- Front half of the side wall that shuts a spraying drone's flat, eight-sided electronics body against spray drift. 300 a year.
- Datum: body centre, at the height of the arm axes.
- Two plates, 1.5 mm thick, close it above and below; their inner faces are at ±22 mm. Their outline lies 188 mm ahead, 173 mm to each side and 223 mm out at the 45° corner faces.
- Slots in both plates' edges, 20.6 mm long and 1.3 mm deep: at the front at 0 and ±100 mm across; on each side at 25 and 115 mm ahead of centre.
- A matching rear half meets it at the centre line; the joint is sealed.
- A 30 mm arm tube passes square through each corner face at datum height. It comes in 2 mm high, then drops. A rubber collar on the tube, 38 mm across, lies against the outside of the face and shuts the gap round the tube.
- Front face: two antenna stubs, 6 mm thread, at ±84 mm across and 10 mm up; inside, 43 mm left seen from the front, at datum height, a 26 mm square lamp case whose middle 14 mm must show.
- Loads: handling only.

The wall carries little but must follow the plates and keep spray out. That suits 1 mm 5052-H32 sheet, laser-cut and bent: four 45° bends with a 1.5 mm inside radius, and no tooling.

Seven tabs on each long edge, 20 mm wide, enter the plates' slots and end flush with their outer faces, so the plates locate the band without screws. The 0.6 mm of play in length takes up bending error.

The arm holes are 33 mm and sit 1 mm above the arm axis. A 30 mm tube then clears the edge by 0.5 mm both when it comes in 2 mm high and when it has dropped into place. The hole's top edge is then 17.5 mm above the arm axis, so the 38 mm collar still covers it by 1.5 mm.

The antenna holes are 6.5 mm for the 6 mm stubs. The lamp window is 18 mm square with 2 mm corners, which leaves 4 mm of the case to stick on. Each end stops 0.2 mm short of the centre line, which leaves a 0.4 mm seam for sealant.

The model, in build123d:

```python
"""Front band."""

from math import cos, radians, sin, sqrt
from build123d import *

ARM_ANGLES = (225, 315, 45, 135)
ARM_Z = 431
BODY_X, BODY_Y, BODY_R = 173, 188, 223  # to the sides, the ends and the corner faces
BODY_GAP = 44
PLATE_T = 1.5
BAND_T, BAND_BEND, BAND_GAP = 1, 1.5, 0.2
TAB_W = 20
END_TABS, SIDE_TABS = (-100, 0, 100), (25, 115)
ARM_HOLE, ARM_LIFT = 33, 2  # the arm comes in 2 mm high, then drops
ANTENNA_X = 84
ANTENNA_Z = 441
ANTENNA_HOLE = 6.5
LAMP_X, LAMP_Z, LAMP_WINDOW = -43, 431, 18


def spot(point, direction=(0, 0, 1)):
    """A place at the point, with z along the direction."""
    return Location(Plane(origin=point, z_dir=direction))


def polar(radius, angle, z=0):
    return Vector(radius * cos(radians(angle)), radius * sin(radians(angle)), z)


def outline(points, plane=Plane.XZ):
    """A closed sketch through the points; a third number rounds that corner."""
    with BuildSketch() as flat:
        with BuildLine():
            Polyline([p[:2] for p in points], close=True)
        make_face()
        for x, y, *radius in points:
            if radius:
                fillet(flat.vertices().sort_by_distance((x, y, 0))[0], radius[0])
    face = flat.face()
    return plane * (face if face.normal_at().Z > 0 else -face)


def octagon(half_x, half_y, corner):
    reach = corner * sqrt(2)
    side, end = (half_x, reach - half_x), (reach - half_y, half_y)
    return [(sx * x, sy * y) for sx, sy in ((1, 1), (-1, 1), (-1, -1), (1, -1)) for x, y in (side, end)[:: sx * sy]]


def drill(start, direction, diameter, depth):
    """A flat-bottomed hole in the piece that is being built."""
    with Locations(spot(start, direction)):
        Cylinder(diameter / 2, depth, align=(Align.CENTER, Align.CENTER, Align.MIN), mode=Mode.SUBTRACT)


def body_outline():
    return outline([(*corner, BAND_T + BAND_BEND) for corner in octagon(BODY_X, BODY_Y, BODY_R)], Plane.XY)


def make_rear_band():
    """Half of the band, drawn at the front, its middle at z = 0. Its seams and tabs are bedded in silicone."""
    with BuildPart() as band:
        with BuildSketch():
            add(body_outline())
            offset(amount=-BAND_T, mode=Mode.SUBTRACT)
            split(bisect_by=Plane.XZ.offset(BAND_GAP))
        extrude(amount=BODY_GAP / 2, both=True)
        with Locations([(x, BAND_T / 2 - BODY_Y) for x in END_TABS]):
            Box(TAB_W, BAND_T, BODY_GAP + 2 * PLATE_T)
        with Locations([(side * (BODY_X - BAND_T / 2), -y) for y in SIDE_TABS for side in (1, -1)]):
            Box(BAND_T, TAB_W, BODY_GAP + 2 * PLATE_T)
        for angle in ARM_ANGLES[:2]:
            drill(polar(BODY_R - 5, angle, ARM_LIFT / 2), polar(1, angle), ARM_HOLE, 10)
    return band.part


with BuildPart() as band:
    add(make_rear_band())
    with BuildSketch(Plane.XZ.offset(BODY_Y)):
        with Locations((ANTENNA_X, ANTENNA_Z - ARM_Z), (-ANTENNA_X, ANTENNA_Z - ARM_Z)):
            Circle(ANTENNA_HOLE / 2)
        with Locations((LAMP_X, LAMP_Z - ARM_Z)):
            RectangleRounded(LAMP_WINDOW, LAMP_WINDOW, 2)
    extrude(amount=2 * BAND_T, both=True, mode=Mode.SUBTRACT)

result = band.part
```
